We need the piece that closes the rear of a linear module and holds its return stop. Datum: centre line and foot of the housing's end face, 97 wide and 67.5 high.

- Housing: M5 threads at y ±41, z 8 and 50; 4 mm pins at y ±40, z 20, standing out 4 mm.
- Return stop: M10 x 1 stud at y 0, z 59.5, adjusted from behind. It is clamped by a bush, 11.8 across and 4.2 thick (4.5 at its heel), 10 mm to its -y side on the inner face, with an M5 screw from the rear.
- A moving 10 mm stud at y 25, z 42.5 comes 9 mm past the end face. Keys must reach it and its clamp screw at y 15.
- Panel plugs: M16 x 1.5 at y -21, z 20; M8 x 0.5 at y -1, z 17.5.
- Switches enter the housing's +y C-slots, z 25.5 and 31.5, from behind.
- Accessories: two M4 threads, 7 mm deep, in the top edge at y ±39, 5 mm behind the end face.

The stop holds up to 163 N steadily, motor force and weight together; if braking fails, 8 kg hits it at 0.8 m/s. Indoors, 400 a year.

The stop's thread decides the material. It runs through the full 10 mm of the plate, and an unbraked slide hits it, so I take 7075-T6 and mill the cover from plate.

The bush seat opens on the inner, struck face beside the thread and is 4.5 mm deep. The bush's heel rests on its floor, and the rest has 0.3 mm of room to be drawn in. One oblong window, 26 x 14 mm, serves both the moving stud and its clamp screw.

One pin fits a 4.04 mm reamed hole. The other fits a slot 5.5 mm long, so it only stops rotation and the pin spacing can't bind. The four M5 heads sink into counterbores 5.2 mm deep, with 4.8 mm of plate under them.

The outline follows the housing, and the C-slots run on through the edge so that switches slide straight in. The rear edges have a 1.2 mm chamfer.

CAD program (build123d, mm):

```python
"""Rear cover."""

from dataclasses import dataclass
from math import radians, sqrt, tan
from build123d import *

PITCH = {3: 0.5, 4: 0.7, 5: 0.8, 6: 1, 8: 1.25}
DRILL_POINT = 140
SLIP = 0.04


@dataclass(frozen=True)
class HoleSize:
    """d to depth, tapped if it has a pitch; seat is a counterbore (diameter, depth), lead the chamfer at its mouth."""

    d: float
    depth: float
    pitch: float = 0
    through: bool = False
    seat: tuple = ()
    lead: float = 0.3
    reamed: bool = False
    centring: bool = False  # the seat is H7, for a centring sleeve

    @property
    def core(self):
        return round(self.d - self.pitch + 0.001, 1) if self.pitch else self.d

    @property
    def drilled(self):
        return self.depth if self.through else self.depth + 3 * self.pitch


def tapped(d, depth, **more):
    return HoleSize(d, depth, PITCH[d], **more)


TOP = (0, 0, 0)
FRONT = (0, -90, 0)
REAR = (0, 90, 0)
SIDES = (-1, 1)
LENGTH, WIDTH, HEIGHT, COVER_T = 346, 97, 67.5, 10
SIDE_Y, END_X = WIDTH / 2, LENGTH + COVER_T
TOP_CHAMFER, FOOT_CHAMFER, COVER_CHAMFER = 2, 0.8, 1.2
VEE_Z, VEE_DEPTH = 57.5, 1.8
RECESS_X, RECESS_Z, RECESS_W, RECESS_DEPTH, RECESS_SLOPE = 106.5, 25.5, 26, 1.5, 30
RECESS_Y = -SIDE_Y + RECESS_DEPTH
RECESS_FLOOR_W = RECESS_W - 2 * RECESS_DEPTH / tan(radians(RECESS_SLOPE))
FLUTE_W, FLUTE_DEPTH, FLUTE_PITCH, FLUTE_R = 3, 0.4, 6.2, 31.5
FLUTE_ZS = [RECESS_Z + k * FLUTE_PITCH for k in (-1, 0, 1)]
FLUTE_RUNS = [(172, 280), (336, END_X + 10)]
GROOVE_X, GROOVE_ZS, GROOVE_D, GROOVE_MOUTH, GROOVE_DEPTH = 190, (25.5, 31.5), 4.4, 3.2, 4.4
GROOVE_Y = SIDE_Y - GROOVE_DEPTH + GROOVE_D / 2
MOUNT_Y = 40
ACCESSORY = tapped(4, 7)
COVER_SCREWS = [(s * 41, z) for s in SIDES for z in (8, 50)]
COVER_BORE = HoleSize(5.5, COVER_T, through=True, seat=(9.5, 5.2))
COVER_DOWEL_D = 4
COVER_DOWELS = [(s * MOUNT_Y, 20) for s in SIDES]
COVER_DOWEL_HOLE = HoleSize(COVER_DOWEL_D + SLIP, 6.5, reamed=True)
COVER_SLOT_L, COVER_SLOT_DEPTH = 5.5, 5  # the second dowel only clocks the cover
COVER_ACCESSORY = [(COVER_T / 2, s * (MOUNT_Y - 1), HEIGHT) for s in SIDES]
WINDOW_Y, WINDOW_L, WINDOW_W, WINDOW_CHAMFER = 20, 26, 14, 0.6
POWER_AT, CONTROL_AT = (-21, 20), (-1, 17.5)
POWER_THREAD = HoleSize(16, COVER_T, 1.5, through=True)
CONTROL_THREAD = HoleSize(8, COVER_T, 0.5, through=True)
STOP_D = 10
STOP_PITCH = 1
RETURN_Z = 59.5
OUTWARD_Z = 42.5
BUSH_D = 11.8
BUSH_T = 4.2
BUSH_OFFSET = 10
BUSH_DRAW = 0.3
BUSH_SEAT = (BUSH_D + 0.2, BUSH_T + BUSH_DRAW)


def on(side, points):
    return [Location(point, side) for point in points]


class Drilled(BasePartObject):
    """A hole of the given size, into -z of each location."""

    def __init__(self, size):
        mouth = (size.seat[0] if size.seat else size.d) / 2
        outline = [(0, 0), (mouth + size.lead, 0)] + [(mouth, -size.lead)] * bool(size.lead)
        if size.seat:
            outline += [(mouth, -size.seat[1]), (size.d / 2, -size.seat[1])]
        if size.d:
            outline += [(size.d / 2, -size.depth)]
            if size.drilled > size.depth:
                outline += [(size.core / 2, -size.depth), (size.core / 2, -size.drilled)]
            outline += [(0, -size.drilled - (0 if size.through else size.core / 2 / tan(radians(DRILL_POINT / 2))))]
        super().__init__(Solid.revolve(Face(Wire.make_polygon([(r, 0, z) for r, z in outline])), 360, Axis.Z), mode=Mode.SUBTRACT)


def drill(size, side, points):
    with Locations(*on(side, points)):
        Drilled(size)


def both_sides(half):
    """A closed outline from its +y half, which runs upward."""
    return half + [(-y, z) for y, z in reversed(half)]


def side_plane(y):
    """Sketch x and y are the module's x and z; the normal points to -y."""
    return Plane.XZ.offset(-y)


OUTER_HALF = [(SIDE_Y - FOOT_CHAMFER, 0), (SIDE_Y, FOOT_CHAMFER), (SIDE_Y, HEIGHT - TOP_CHAMFER), (SIDE_Y - TOP_CHAMFER, HEIGHT)]


def c_slot_section(flank):
    """About the middle of its round, with the mouth toward +x."""
    lip = sqrt(GROOVE_D**2 - GROOVE_MOUTH**2) / 2
    with BuildSketch() as section:
        Circle(GROOVE_D / 2)
        if flank:
            edge = [(lip - run, GROOVE_MOUTH / 2 + run * tan(radians(flank))) for run in (0, GROOVE_D)]
            Polygon(*edge, *[(x, -y) for x, y in reversed(edge)], align=None, mode=Mode.INTERSECT)
        Rectangle(GROOVE_DEPTH, GROOVE_MOUTH, align=(Align.MIN, Align.CENTER))
    return section.sketch


def cut_side_grooves(x0, flank=0):
    """The vees, the recess with its flutes and the two C-slots, which run on from the housing through the cover."""
    with BuildSketch(Plane.YZ, mode=Mode.PRIVATE) as vees:
        with Locations(*[(s * SIDE_Y, VEE_Z) for s in SIDES]):
            RegularPolygon(VEE_DEPTH, 4)
    extrude(vees.sketch, amount=END_X - x0, mode=Mode.SUBTRACT)
    run = 2 * (END_X - RECESS_X)
    outlines = []
    for y, width in ((-SIDE_Y, RECESS_W), (RECESS_Y, RECESS_FLOOR_W)):
        with BuildSketch(side_plane(y), mode=Mode.PRIVATE) as outline:
            with Locations((END_X - x0, RECESS_Z)):
                SlotCenterToCenter(run, width)
        outlines.append(outline.sketch)
    loft(outlines, ruled=True, mode=Mode.SUBTRACT)
    with BuildSketch(*[Plane.XY.offset(z) for z in FLUTE_ZS], mode=Mode.PRIVATE) as flutes:
        for start, end in FLUTE_RUNS:
            with Locations(((start + end) / 2 - x0, RECESS_Y + FLUTE_DEPTH - FLUTE_R)):
                SlotCenterToCenter(end - start, 2 * FLUTE_R)
    for face in flutes.sketch.faces():
        extrude(face, amount=FLUTE_W / 2, both=True, mode=Mode.SUBTRACT)
    with BuildSketch(Plane.YZ.offset(GROOVE_X - x0), mode=Mode.PRIVATE) as grooves:
        with Locations(*[(GROOVE_Y, z) for z in GROOVE_ZS]):
            add(c_slot_section(flank))
    extrude(grooves.sketch, amount=END_X - GROOVE_X + 1, mode=Mode.SUBTRACT)


def stop_thread(length):
    return HoleSize(STOP_D, length, STOP_PITCH, through=True)


def clamp_bore(length):
    return HoleSize(5.5, length, through=True, seat=BUSH_SEAT, lead=0.2)


STOP_MOUTH = HoleSize(STOP_D, STOP_PITCH, through=True)

with BuildPart() as cover:
    with BuildSketch(Plane.YZ):
        Polygon(*both_sides(OUTER_HALF), align=None)
    extrude(amount=COVER_T)
    chamfer(cover.faces().sort_by(Axis.X)[-1].edges(), COVER_CHAMFER)
    with BuildSketch(Plane.YZ):  # lets the keys through to the outward stop and its clamp
        with Locations((WINDOW_Y, OUTWARD_Z)):
            SlotOverall(WINDOW_L, WINDOW_W)
    extrude(amount=COVER_T, mode=Mode.SUBTRACT)
    chamfer(cover.faces().sort_by(Axis.X)[-1].inner_wires()[0].edges(), WINDOW_CHAMFER)
    cut_side_grooves(LENGTH)
    drill(COVER_BORE, REAR, [(COVER_T, y, z) for y, z in COVER_SCREWS])
    drill(stop_thread(COVER_T), FRONT, [(0, 0, RETURN_Z)])
    drill(STOP_MOUTH, REAR, [(COVER_T, 0, RETURN_Z)])
    drill(clamp_bore(COVER_T), FRONT, [(0, -BUSH_OFFSET, RETURN_Z)])
    drill(POWER_THREAD, REAR, [(COVER_T, *POWER_AT)])
    drill(CONTROL_THREAD, REAR, [(COVER_T, *CONTROL_AT)])
    drill(ACCESSORY, TOP, COVER_ACCESSORY)
    drill(COVER_DOWEL_HOLE, FRONT, [(0, *COVER_DOWELS[0])])
    with BuildSketch(Plane.YZ):
        with Locations(COVER_DOWELS[1]):
            SlotOverall(COVER_SLOT_L, COVER_DOWEL_HOLE.d)
    extrude(amount=COVER_SLOT_DEPTH, mode=Mode.SUBTRACT)

result = cover.part
```
